We need 60,000 small pinions a year for the wheel motors of a battery toy, where each drives the first gear of a greased plastic train at about 10,000 rpm and passes up to 1.3 mN m. Measured from the motor's front face, the knurled 2 mm shaft stands out 9 mm and the bearing boss round it 1.6 mm. The gear has 30 teeth of module 0.5 at 20 degrees with a profile shift of −0.3; its axis is 10 mm from the shaft, its teeth lie from 1.8 to 4.0 mm, and the reduction is 3 to 1.

Three to one against 30 teeth means ten teeth. So few would be cut thin at the root, so I shift the profile by +0.3; the gear's −0.3 cancels that and the centre distance stays 0.5 × 40 / 2 = 10 mm. The tooth load is only 1.3 / 2.5 = 0.5 N, which moulded acetal carries easily, and it runs quietly in grease.

The bore is blind and 7.2 mm deep. Pressed on until the shaft meets its floor, the pinion starts 9 − 7.2 = 1.8 mm from the motor, level with the gear and 0.2 mm clear of the boss, without a gauge. At 1.98 mm the bore is 1% under the knurled shaft, with almost 1 mm of wall under the teeth.

The closed end also gives the mould a place for a central gate. The plastic then flows evenly down the hub and leaves no weld line for the press fit to split. The teeth are 4.1 mm long.

CAD program (FreeCAD, mm):

```python
"""Motor pinion. It is pressed on until the motor's shaft meets the floor of its bore.

Its origin is on the shaft's axis, in the pinion's open end, 1.8 mm from the motor's front face; z points away from the motor.
"""

import math
import FreeCAD as App
import Part
from FreeCAD import Vector

RIB_DRAFT = 0.6  # degrees, on ribs, bosses and core pins
KNURL_STRAIN = 0.01  # how much smaller a hub is moulded than its knurled seat
PIN_D = 2
MODULE, PRESSURE_ANGLE, BACKLASH, SHIFT = 0.5, 20, 0.08, 0.3
PINION_ADDENDUM = 0.9
DEDENDUM = 1.4
PINION_TEETH = 10
MOTOR_SHAFT_L = 9
SPLIT_Z = 15
MOTOR_PINION_L = 4.1
GEAR_Z = (22.2, 19.5, 16.8)


def tan(degrees):
    return math.tan(math.radians(degrees))


def on_knurl(d):
    """The bore of a hub that is pressed on a knurled seat."""
    return d * (1 - KNURL_STRAIN)


def peg(d, root, tip, draft=RIB_DRAFT):
    """A round boss or core pin along z: diameter d at its tip, wider by its draft toward the root."""
    high = abs(tip - root)
    return Part.makeCone(d / 2 + high * tan(draft), d / 2, high, Vector(0, 0, root), Vector(0, 0, tip - root))


def bore(d, start, end):
    """A straight pin hole along z, which needs no draft."""
    return Part.makeCylinder(d / 2, abs(end - start), Vector(0, 0, min(start, end)))


def mouth(d, face, end, size):
    """The lead-in of a hole of diameter d, which opens at z = face and runs toward end."""
    return Part.makeCone(d / 2 + size, d / 2 - 0.1, size + 0.1, Vector(0, 0, face), Vector(0, 0, end - face))


def teeth(count, shift=0.0, addendum=1.0):
    """The outline of an involute spur gear, with a tooth on +x."""
    pitch = MODULE * count / 2
    base = pitch * math.cos(math.radians(PRESSURE_ANGLE))
    root = pitch + MODULE * (shift - DEDENDUM)
    tip = pitch + MODULE * (shift + addendum)

    def involute(r):
        return math.sqrt(max(r * r / base**2 - 1, 0)) - math.acos(min(base / r, 1))

    def half(r):
        thickness = MODULE * (math.pi / 2 + 2 * shift * tan(PRESSURE_ANGLE)) - BACKLASH / 2
        return thickness / (2 * pitch) + involute(pitch) - involute(r)

    def at(r, angle):
        return Vector(r * math.cos(angle), r * math.sin(angle), 0)

    start, step, edges = max(base, root), 2 * math.pi / count, []
    for middle in (k * step for k in range(count)):
        for side in (-1, 1):
            edges.append(Part.Arc(*(at(r, middle + side * half(r)) for r in (start, (start + tip) / 2, tip))).toShape())
            if root < base:
                edges.append(Part.LineSegment(at(root, middle + side * half(base)), at(base, middle + side * half(base))).toShape())
        edges.append(Part.Arc(*(at(tip, middle + side * half(tip)) for side in (-1, 0, 1))).toShape())
        edges.append(Part.Arc(at(root, middle + half(start)), at(root, middle + step / 2), at(root, middle + step - half(start))).toShape())
    return Part.Face(Part.Wire(Part.sortEdges(edges)[0]))


deep = SPLIT_Z + MOTOR_SHAFT_L - GEAR_Z[2]
pinion = teeth(PINION_TEETH, SHIFT, PINION_ADDENDUM).extrude(Vector(0, 0, MOTOR_PINION_L))
pinion = pinion.fuse(peg(PIN_D + 1.8, MOTOR_PINION_L, deep + 1)).removeSplitter()
pinion = pinion.cut(bore(on_knurl(PIN_D), 0, deep))
pinion = pinion.cut(mouth(on_knurl(PIN_D), 0, deep, 0.3))

result = pinion
Part.show(result)
```
